This fork joins a hydraulic rod to the universal joint under a moving deck. Sizes are from the joint's centre.

- The rod ends in an M16 × 1.5 thread. Its lock nut seats 120 mm from the centre, and the thread runs 20 mm beyond the nut. The nut's other face bears on a shoulder of the rod. Leg length must be adjustable.
- A cross 55 mm wide sits in the fork. Two pins carry it in flanged bushes: 20 mm outside, 12 mm long overall, with a 1 mm flange that lies inside the fork and a 0.8 mm radius under it.
- The pin heads begin 40.2 mm to each side.
- A fixed bracket and the head of its pin, inside the fork, reach 47 mm from the centre as the leg tilts.
- Load: 13.7 kN push, 11.1 kN pull.
- 360 a year.

The gap follows from the cross: 55 mm, two flanges and 0.3 mm of play make 57.3 mm. The ears end at 80 mm overall, just inside the pin heads, and are 11.35 mm thick, so they hold the whole bush.

The throat is 50 mm deep and clears the bracket by 3 mm. Its corners have an 8.5 mm radius, because the push bends the fork's back there. Where the back meets the 44 mm hub it is 12 mm thick and 45 mm wide, and sees about 74 MPa.

The hub runs out to the nut's seat at 120 mm. Its thread is 28 mm deep against 20 mm in use, but the spare 8 mm can't shorten the leg, because the nut already stands on the rod's shoulder. The leg can only be set longer: steel shims between nut and hub, 4 mm in all at most, leave 16 mm of thread in use, which is one diameter.

C45 flat bar is milled to shape; 360 a year don't pay for a forging die. Both ears are reamed in line, so the bushes share one axis. A 1 mm chamfer inside each ear clears the radius under the flange.

CAD program (CadQuery, mm):

```python
"""Rod yoke."""

import math
import cadquery as cq

CROSS_W = 55
BUSH_OD = 20
BUSH_FLANGE_T = 1
BUSH_LEAD = 1
YOKE_GAP = CROSS_W + 2 * BUSH_FLANGE_T + 0.3
FORK_R = 8.5
YOKE_W, YOKE_T, YOKE_THROAT, YOKE_BACK, YOKE_SHOULDER_R, HUB_D = 80, 45, 50, 62, 12, 44
ROD_YOKE_L = 120
ROD_THREAD = 16
ROD_PITCH = 1.5


def turned(profile):
    """A piece revolved about z from its (radius, z) outline."""
    return cq.Workplane("XZ").polyline(profile).close().revolve(360, (0, 0, 0), (0, 1, 0))


def tapped(d, drill, length, depth):
    """The room of a blind tapped hole, from z = 0 down."""
    return turned([(0, 0), (d / 2, 0), (d / 2, -length), (drill / 2, -length), (drill / 2, -depth), (0, -depth - drill / 2 / math.tan(math.radians(59)))])


def yoke(length):
    """The moving yoke: its pins lie along x, its hub along z."""
    body = (
        cq.Workplane("YZ")
        .moveTo(YOKE_T / 2, 0)
        .lineTo(YOKE_T / 2, YOKE_BACK)
        .lineTo(-YOKE_T / 2, YOKE_BACK)
        .lineTo(-YOKE_T / 2, 0)
        .threePointArc((0, -YOKE_T / 2), (YOKE_T / 2, 0))
        .close()
        .extrude(YOKE_W / 2, both=True)
        .edges("|Y and >Z")
        .fillet(YOKE_SHOULDER_R)
    )
    throat = cq.Workplane("XY").box(YOKE_GAP, 2 * YOKE_T, 2 * YOKE_THROAT).edges("|Y").fillet(FORK_R)
    hub = cq.Workplane("XY", origin=(0, 0, YOKE_BACK)).circle(HUB_D / 2).extrude(length - YOKE_BACK)
    bore = cq.Workplane("YZ").circle(BUSH_OD / 2).extrude(YOKE_W, both=True)

    # the bores' inner rims, where the bushes are pressed in
    x, r = YOKE_GAP / 2 + 1, BUSH_OD / 2 + 1
    rims = cq.selectors.BoxSelector((-x, -r, -r), (x, r, r), boundingbox=True)
    return body.cut(throat).union(hub).cut(bore).edges(rims).chamfer(BUSH_LEAD)


ROD_YOKE_THREAD = (28, 34)

result = yoke(ROD_YOKE_L).cut(
    tapped(ROD_THREAD, ROD_THREAD - ROD_PITCH, *ROD_YOKE_THREAD).translate((0, 0, ROD_YOKE_L))
)
```
